This is the front half of a DIN rail meter's case: 50,000 a year, mains inside, V0, +55 °C. Datum: case centre, z from its rear plane; mm.
- Rear half: 87.5 x 86, walls 1.5, rim z 31.5, rebated inside to 86.1 x 84.6, 1.5 deep; windows 5.4 wide, z 25.5 to 28, x -29.75, -4.25, 29.75, both ends. Plugs inside engage over the last 5.
- Front plate: slot 46 high, beyond z 48.
- Display board: front z 51.6; screws (-30, 15.5), (36.5, ±15.5), (-20.5, -16).
- Window 42 x 17, centred. Buttons 9, at (34.6, ±5.25). Lamps 3.6, at (±10, -17).
- Terminal screws: y -35.5, ten, pitch 8.5; y 35.5, pitch 5.08, x -35.56 to -5.08 and 10.16 to 35.56, but for 20.32 and 25.4, where blanking plugs 3.8 fill the holes.
- Two covers: eyes 2, y ±25.6, z 43.1, cheeks 83.6 apart; heel crests 2.9 from the pivot hold them. Sealing wire 1.5.
- Label flap: 12.6 wide, x -34.9; pivots 1.6, y 0.8, z 60.5.

Most of what the user sees or touches meets here, so the shape is a 45 mm nose between two shoulders at z 40, moulded in PC V0 with 1.5 mm walls. Draft narrows the nose to 44.4 mm at the face, well inside the 46 mm slot.

Six tongues with 0.5 mm barbs snap into the rear half's windows. Fins reach 8 mm below the seam, so they line the halves up before the plugs engage at 5 mm.

Each cover turns on two 1.8 mm pins. The pin ends are slanted, so the cheeks spring over them. Two pawls stand 2.6 mm from the pivot; the 2.9 mm crests must bow 0.3 mm to pass. A lug on each shoulder has a 1.8 mm hole for the sealing wire.

Bosses with 1.9 mm pilots hold the display board. The flap's eyes are blind and cored from inside, which keeps the outer side wall whole but leaves small slits under the pivots.

CAD program (CadQuery, mm):

```python
"""Housing."""

import cadquery as cq
from math import cos, radians, sin, tan

SIDES = (-1, 1)
WIDTH, LENGTH, HEIGHT, NOSE, NOSE_R = 87.5, 86, 62, 45, 3.5
SEAM = 31.5
SHOULDER = 40
EDGE_R = 0.4
WALL, DRAFT, PLAY = 1.5, 0.6, 0.2
LAP = 1.5  # the halves overlap against dust
FIN_X, FIN_Y, FIN_T, FIN_W, FIN_L = 17, 26, 1.4, 1.7, 8  # fins line the halves up before the headers meet their sockets
CEILING = HEIGHT - WALL
NOTCH, TONGUE, TONGUE_T, BARB, BARB_TOP, BARB_H, BARB_GAP = 8, 5, 1.35, 0.5, 28, 2.3, 0.15
LUG_T, LUG_L, LUG_H, SEAL_HOLE = 1.8, 6, 5.5, 1.8
WINDOW_W, WINDOW_L = 42, 17
BUTTON_D, BUTTONS = 9, [(34.6, 5.25), (34.6, -5.25)]
LAMP_D, LAMPS = 3.6, [(-10, -17), (10, -17)]
LAMP_COLLAR = 1.5
BUTTON_GAP = 0.15
FIELD_X, FIELD_W, FIELD_TOP, FIELD_Z = -34.9, 13, 2.5, 58.5
FIELD_L = FIELD_TOP + NOSE / 2
FRAME_W, FRAME_L, FRAME_Y, FRAME_H, FRAME_RIB = 10, 18, -11.2, 1.5, 1
FLAP_R = 1.5
FLAP_RIB = 1.1
FLAP_PIN = 1.6
FLAP_NOTCH = 1.2
EYE_LEFT = 0.55
EYE_RIGHT = 0.8
EYE_CORE = 1
NIB_Y = -12
NIB_Z = -1
NIB_R = 1.2
DIMPLE = 0.2
FLAP_PIVOT = (FIELD_X, FIELD_TOP - FLAP_R - PLAY, HEIGHT - FLAP_R)
NOTCH_X = FIELD_X + FIELD_W / 2 + FLAP_NOTCH
COVER_W = 87
COVER_R = 2.9
COVER_SIDE = 1.7
PIVOT_Y, PIVOT_Z, PIVOT_D, PIVOT_L = 25.6, SHOULDER + COVER_R + PLAY, 2, 0.8
POST_W, POST_R = 2.3, 1.5
POST_X = COVER_W / 2 - COVER_SIDE - PLAY - POST_W / 2
PAWL_X, PAWL_W, PAWL_R, PAWL_ANGLE, PAWL_RAMP = 35, 2.5, 2.6, 60, 25
BOARD_T = 1.6
DISPLAY_Z = 50
DISPLAY_TOP = DISPLAY_Z + BOARD_T
DISPLAY_SCREWS = [(-30, 15.5), (36.5, 15.5), (36.5, -15.5), (-20.5, -16)]
BOSS_D = 4.8
PILOT_D = 1.9
PILOT_DEPTH = 7.5
TERMINAL_Y = 35.5
MAIN_PITCH, MAIN_PLACES, MAIN_HOLE = 8.5, 10, 5.4
AUX_PITCH, AUX_PLACES, AUX_HOLE = 5.08, 15, 4
MAIN_X = [(k - (MAIN_PLACES - 1) / 2) * MAIN_PITCH for k in range(MAIN_PLACES)]
AUX_ROW = [(k - (AUX_PLACES - 1) / 2) * AUX_PITCH for k in range(AUX_PLACES)]
AUX_X, BLANK_X = AUX_ROW[:7] + AUX_ROW[9:11] + AUX_ROW[13:], AUX_ROW[11:13]
CATCH_X = [MAIN_X[k] for k in (1, 4, 8)]


def pad(z0, z1, size, *places, r=0, taper=DRAFT):
    """Extrudes a circle (diameter), rectangle (x, y) or polygon at each place from z0 to z1; its draft narrows it on the way."""
    outline = cq.Workplane("XY")
    if isinstance(size, list):
        outline = outline.polyline(size).close()
    elif not isinstance(size, tuple):
        outline = outline.circle(size / 2)
    elif r:
        outline = outline.placeSketch(cq.Sketch().rect(*size).vertices().fillet(r))
    else:
        outline = outline.rect(*size)
    block = outline.extrude(abs(z1 - z0), taper=taper if abs(z1 - z0) > 2 else 0)
    if z1 < z0:
        block = block.rotate((0, 0, 0), (0, 1, 0), 180)
    return cq.Workplane("XY").newObject([block.val().moved(cq.Location((x, y, z0))) for x, y in places or [(0, 0)]])


def prism(x0, x1, *corners):
    """Extrudes a polygon of (y, z) corners from x0 to x1."""
    return cq.Workplane("YZ", origin=(x0, 0, 0)).polyline(corners).close().extrude(x1 - x0)


def pin(x0, x1, y, z, d, ramp=False):
    """A pin or cross hole from x0 to x1. With a ramp, it is slanted above at x1 to snap into its eye."""
    rod = cq.Workplane("YZ", origin=(x0, y, z)).circle(d / 2).extrude(x1 - x0)
    if ramp:
        back = -d if x1 > x0 else d
        rod = rod.cut(cq.Workplane("XZ", origin=(x1, y, z)).polyline([(0, 0), (0, d), (back, d)]).close().extrude(d, both=True))
    return rod


def polar(r, angle):
    """(y, z) from a cover's pivot."""
    return r * sin(radians(angle)), -r * cos(radians(angle))


def housing_room():
    room = pad(SEAM, CEILING, (WIDTH - 2 * WALL, NOSE - 2 * WALL))
    room = room.faces(">Z").edges("<Y").fillet(NOSE_R - WALL)
    room = (
        room.union(pad(SEAM, SHOULDER - WALL, (WIDTH - 2 * WALL, LENGTH - 2 * WALL)))
        .cut(pad(CEILING, FIELD_Z - WALL, (FIELD_W + 2 * WALL + 2, FIELD_L + 1), (FIELD_X - 1, FIELD_TOP + WALL - (FIELD_L + 1) / 2)))
        .cut(pad(CEILING, FIELD_Z - WALL, (4.6, 5), (NOTCH_X, FLAP_PIVOT[1])))
    )
    # The flap's two blind eyes are cored from below
    for end, s in ((FIELD_X - FIELD_W / 2 - EYE_LEFT, 1), (NOTCH_X + EYE_RIGHT, -1)):
        room = room.union(
            pad(FIELD_Z - WALL, FLAP_PIVOT[2], (EYE_CORE, FLAP_PIN + PLAY), (end + s * EYE_CORE / 2, FLAP_PIVOT[1]), taper=0)
        ).union(pin(end, end + s * EYE_CORE, *FLAP_PIVOT[1:], FLAP_PIN + PLAY))
    return room


def catch_notches(s):
    """The room over the barbs: open to the shoulder at the lower end, hidden under the seam at the upper."""
    inner = LENGTH / 2 - WALL
    notch = [(e * x, s * y) for e in SIDES for x, y in ((TONGUE / 2 + PLAY, inner - 0.3), (NOTCH / 2 + 0.3, inner + 2))[::e]]
    return pad(SHOULDER if s < 0 else SEAM, BARB_TOP - BARB_GAP, notch[::s], *[(x, 0) for x in CATCH_X])


inner, room = LENGTH / 2 - WALL, housing_room()
back, down = polar(PAWL_R, PAWL_ANGLE)
tip_y, tip_z = PIVOT_Y - back, PIVOT_Z + down
pawl = [(tip_y, SHOULDER), (tip_y, tip_z), (tip_y - WALL, tip_z + WALL * tan(radians(PAWL_RAMP))), (tip_y - WALL, SHOULDER)]

nose = pad(SEAM, HEIGHT, (WIDTH, NOSE))
nose = nose.faces(">Z").edges("<Y").fillet(NOSE_R)
nose = nose.faces(">Z").edges(">Y").fillet(EDGE_R)

# The fin stands on a wall at y = 0
lap, end = SEAM - LAP + 0.1, SEAM - FIN_L
fin = (
    pad(SHOULDER - WALL, lap, (FIN_T, FIN_W + 0.5), (0, (0.5 - FIN_W) / 2))
    .union(pad(lap, end, (FIN_T - PLAY, FIN_W - 0.3), (0, -FIN_W / 2)))
    .cut(prism(-FIN_T, FIN_T, (0, end), (0, end + 1.5), (-0.9, end)))
)

housing = pad(SEAM, SHOULDER, (WIDTH, LENGTH), r=2 * EDGE_R)
housing = (
    housing.faces(">Z").edges().fillet(EDGE_R)
    .union(nose)
    .cut(room)
    .union(pad(SEAM, SEAM - LAP + 0.1, (WIDTH - WALL - 0.1, LENGTH - WALL - 0.1)))
    .cut(pad(SEAM, SEAM - LAP, (WIDTH - 2 * WALL, LENGTH - 2 * WALL)))
)
for s in SIDES:
    # Catches: tongues with barbs behind the base's wall
    housing = (
        housing.union(pad(SHOULDER - WALL, SEAM, (NOTCH + 1, 2.2), *[(x, s * (inner - 0.35)) for x in CATCH_X]))
        .union(pad(SEAM, BARB_TOP - BARB_H, (TONGUE, TONGUE_T + BARB), *[(x, s * (inner + (BARB - TONGUE_T) / 2)) for x in CATCH_X]))
        .cut(catch_notches(s))
        .cut(prism(CATCH_X[0] - TONGUE, CATCH_X[-1] + TONGUE, (s * (inner + BARB), BARB_TOP - 0.7), (s * (inner + BARB), BARB_TOP - BARB_H),
                   (s * (inner - 0.3), BARB_TOP - BARB_H)))
    )
    # Sealing lug, and the two hinge posts and pawls of a cover
    lug = pad(SHOULDER, SHOULDER + LUG_H, (LUG_T, LUG_L), (0, s * TERMINAL_Y))
    lug = lug.faces(">Z").edges("|X").fillet(1.5)
    lug = lug.cut(pin(-LUG_T, LUG_T, s * TERMINAL_Y, SHOULDER + LUG_H - SEAL_HOLE, SEAL_HOLE))
    housing = housing.union(lug)
    for e in SIDES:
        post = pad(SHOULDER, PIVOT_Z + POST_R, (POST_W, 2 * POST_R), (e * POST_X, s * PIVOT_Y))
        post = post.faces(">Z").edges("|X").fillet(POST_R - 0.1)
        post = post.union(pin(e * POST_X, e * (COVER_W / 2 - COVER_SIDE + PIVOT_L), s * PIVOT_Y, PIVOT_Z, PIVOT_D - PLAY, ramp=True))
        housing = (
            housing.union(post)
            .union(prism(e * PAWL_X - PAWL_W / 2, e * PAWL_X + PAWL_W / 2, *[(s * y, z) for y, z in pawl]))
            .union(fin.rotate((0, 0, 0), (0, 0, 1), 90 - 90 * s).translate((e * FIN_X, s * inner, 0)))
            .union(fin.rotate((0, 0, 0), (0, 0, 1), -90 * e).translate((e * (WIDTH / 2 - WALL), s * FIN_Y, 0)))
        )

# Screwdriver holes, window, buttons and lamps
for s, hole, row in ((-1, MAIN_HOLE, MAIN_X), (1, AUX_HOLE, AUX_X + BLANK_X)):
    housing = housing.cut(pad(SHOULDER, SHOULDER - WALL, hole, *[(x, s * TERMINAL_Y) for x in row]))
housing = (
    housing.cut(pad(SHOULDER, SHOULDER - 0.2, 2.5, (0, -PIVOT_Y - 2.5)))  # only a dimple: the gate lies at the seam
    .cut(pad(HEIGHT, CEILING, (WINDOW_W, WINDOW_L), r=1))
    .cut(pad(HEIGHT, CEILING, BUTTON_D + 2 * BUTTON_GAP, *BUTTONS))
    .union(pad(CEILING, CEILING - LAMP_COLLAR, LAMP_D + 2, *LAMPS))
    .cut(pad(HEIGHT, CEILING - LAMP_COLLAR, LAMP_D, *LAMPS, taper=0))
)

# Recess of the flap, with the frame for the ratio label
notch_l = 2 * (FLAP_R + PLAY)
housing = (
    housing.cut(pad(HEIGHT, FIELD_Z, (FIELD_W, FIELD_L), (FIELD_X, FIELD_TOP - FIELD_L / 2)))
    .cut(pad(HEIGHT, FLAP_PIVOT[2] - (FLAP_PIN + PLAY) / 2, (2 * FLAP_NOTCH, notch_l), (NOTCH_X - FLAP_NOTCH, FIELD_TOP - notch_l / 2)))
    .union(pad(FIELD_Z, FLAP_PIVOT[2] - FLAP_R - PLAY / 2, (FLAP_RIB, FLAP_PIN),
               (FIELD_X - FIELD_W / 2 - EYE_LEFT + EYE_CORE + FLAP_RIB / 2, FLAP_PIVOT[1])))  # bears the flap's left hub
)
nib = cq.Workplane("XY").sphere(NIB_R).rotate((0, 0, 0), (0, 0, 1), 90)
for s in SIDES:
    housing = housing.cut(
        nib.translate((FLAP_PIVOT[0] + s * (FIELD_W / 2 + DIMPLE - NIB_R), FLAP_PIVOT[1] + NIB_Y, FLAP_PIVOT[2] + NIB_Z))
    )
housing = (
    housing.union(pad(FIELD_Z, FIELD_Z + FRAME_H, (FRAME_W, FRAME_L), (FIELD_X, FRAME_Y)))
    .cut(pad(FIELD_Z, FIELD_Z + FRAME_H, (FRAME_W - 2 * FRAME_RIB, FRAME_L - 2 * FRAME_RIB), (FIELD_X, FRAME_Y)))
    # Bosses of the display board
    .union(pad(CEILING, DISPLAY_TOP, BOSS_D, *DISPLAY_SCREWS))
    .cut(pad(DISPLAY_TOP, DISPLAY_TOP + PILOT_DEPTH, PILOT_D, *DISPLAY_SCREWS, taper=0))
)

result = housing
```
